Two gantry posts in a film feeder need tying together, and the plate on which films are laid needs a support between them. One part does both. Heights are from the plate's underside.

- Posts: slotted aluminium profile, 30 mm wide, centred 185 mm either side of the middle, each with one 8 mm slot down its front face.
- The part must hold the posts square and at this spacing.
- Beams lie on the posts: undersides 24 mm up, inner faces 170 mm from the middle.
- Film plate: 250 mm wide, resting on this part, with two ribs behind it at ±68 mm.
- Worst load: 314 N down on the plate, 39 mm ahead of the posts' front faces.
- Carriage plates pass 117 mm up. A stop block under the left one passes 89 mm up, and a cable chain's shelf lies 71 mm up along the right beam's inner face, reaching 40 mm inward.
- Quantity: 20 a year.

A flat 12 mm plate across both post faces squares the posts as it is tightened. It is milled from 6061 and is 400 mm wide, out to the posts' outer edges.

At each post it is 42 mm high, which stops 2 mm short of the beam. Two M6 screws, 21 mm apart in height, go into the post's slot.

Under the film plate only 20 mm of height remains, with M5 threads at ±40 mm. The weakest section is at those threads: 157 N × 145 mm = 22.8 N·m on about 530 mm³ gives 43 MPa, low for 6061-T6. The load also twists the bar, because it lands ahead of it. Ribs bolted through from the front at ±68 mm hold the film plate down behind.

Beside the film plate two uprights rise between the beams, 6 mm clear of the plate and 2 mm clear of the beams. At each beam's lower inner edge the tie's 5.5 mm corner radius leaves only 0.55 mm.

CAD program (build123d, mm):

```python
"""Cross tie. z = 0 is its foot, 20 below the film plate's underside; y = 0 is the posts' front faces, and -y is ahead."""

from build123d import *

GRID = 30
PICK_Z = 920  # top of the film plate (NEST) above the floor
GANTRY_X = 185
BEAM_Z = 932
TIE_T = 12
TIE_FOOT = 888
TIE_SCREWS_Z = (899, 920)
RIB_X = 68
RIB_SCREW_Z = 898
NEST = (250, 320, 12)
NEST_Z = PICK_Z - NEST[2]
NEST_TIE_SCREWS = (-40, 40)
PITCH = {3: 0.5, 4: 0.7, 5: 0.8, 6: 1, 8: 1.25, 12: 1, 16: 2}
CLEAR = {3: 3.4, 4: 4.5, 5: 5.5, 6: 6.6, 8: 9}
WAY = {"+X": (1, 0, 0), "-X": (-1, 0, 0), "+Y": (0, 1, 0), "-Y": (0, -1, 0), "+Z": (0, 0, 1), "-Z": (0, 0, -1)}
MIDDLE = [(0, 0)]
HANGING = (Align.CENTER, Align.CENTER, Align.MAX)


def corners(a, b=None, about=MIDDLE):
    """The corners of an a x b rectangle about each point; two points if a or b is 0."""
    b = a if b is None else b
    return [(u + i, v + j) for u, v in about for i in sorted({-a / 2, a / 2}) for j in sorted({-b / 2, b / 2})]


def facing(origin, z, x=None):
    """A place whose z and x point the named ways."""
    return Plane(origin, x_dir=WAY[x or ("+Y" if z[1] == "X" else "+X")], z_dir=WAY[z]).location


def spots(face, level, points):
    """Places on the face that looks the named way; the points give the other two coordinates in x, y, z order."""
    k = "XYZ".index(face[1])
    return [facing((*p[:k], level, *p[k:]), face) for p in points]


def prism(points, z0, z1, r=0, plane=Plane.XY, mode=Mode.ADD):
    """An outline with its corners rounded by r, extruded from z0 to z1 off the plane."""
    with BuildSketch(plane.offset(z0)) as outline:
        Polygon(*points, align=None)
        if r:
            fillet(outline.vertices(), r)
    extrude(outline.sketch, z1 - z0, dir=plane.z_dir, mode=mode)


def mirrored(half):
    """A whole outline from its right half."""
    return half + [(-u, v) for u, v in reversed(half)]


def drill(face, level, points, d, depth):
    with Locations(*spots(face, level, points)):
        Cylinder(d / 2, depth, align=HANGING, mode=Mode.SUBTRACT)


def tap(face, level, points, d, depth):
    """Blind threads, drawn at their major diameter, with the tap drill three pitches deeper."""
    drill(face, level, points, d, depth)
    drill(face, level, points, round(d - PITCH[d], 1), depth + 3 * PITCH[d])


outer, inner, notch = GANTRY_X + GRID / 2, GANTRY_X - GRID / 2 - 2, NEST[0] / 2 + 6
with BuildPart() as tie:
    prism(mirrored([(outer, 0), (outer, BEAM_Z - TIE_FOOT - 2), (inner, BEAM_Z - TIE_FOOT - 2), (inner, 77), (notch, 77), (notch, NEST_Z - TIE_FOOT)]), 0, TIE_T, 5.5, Plane.XZ)
    drill("-Y", -TIE_T, corners(2 * GANTRY_X, 0, [(0, z - TIE_FOOT) for z in TIE_SCREWS_Z]) + corners(2 * RIB_X, 0, [(0, RIB_SCREW_Z - TIE_FOOT)]), CLEAR[6], TIE_T)
    tap("+Z", NEST_Z - TIE_FOOT, [(x, -TIE_T / 2) for x in NEST_TIE_SCREWS], 5, 12)

result = tie.part
```
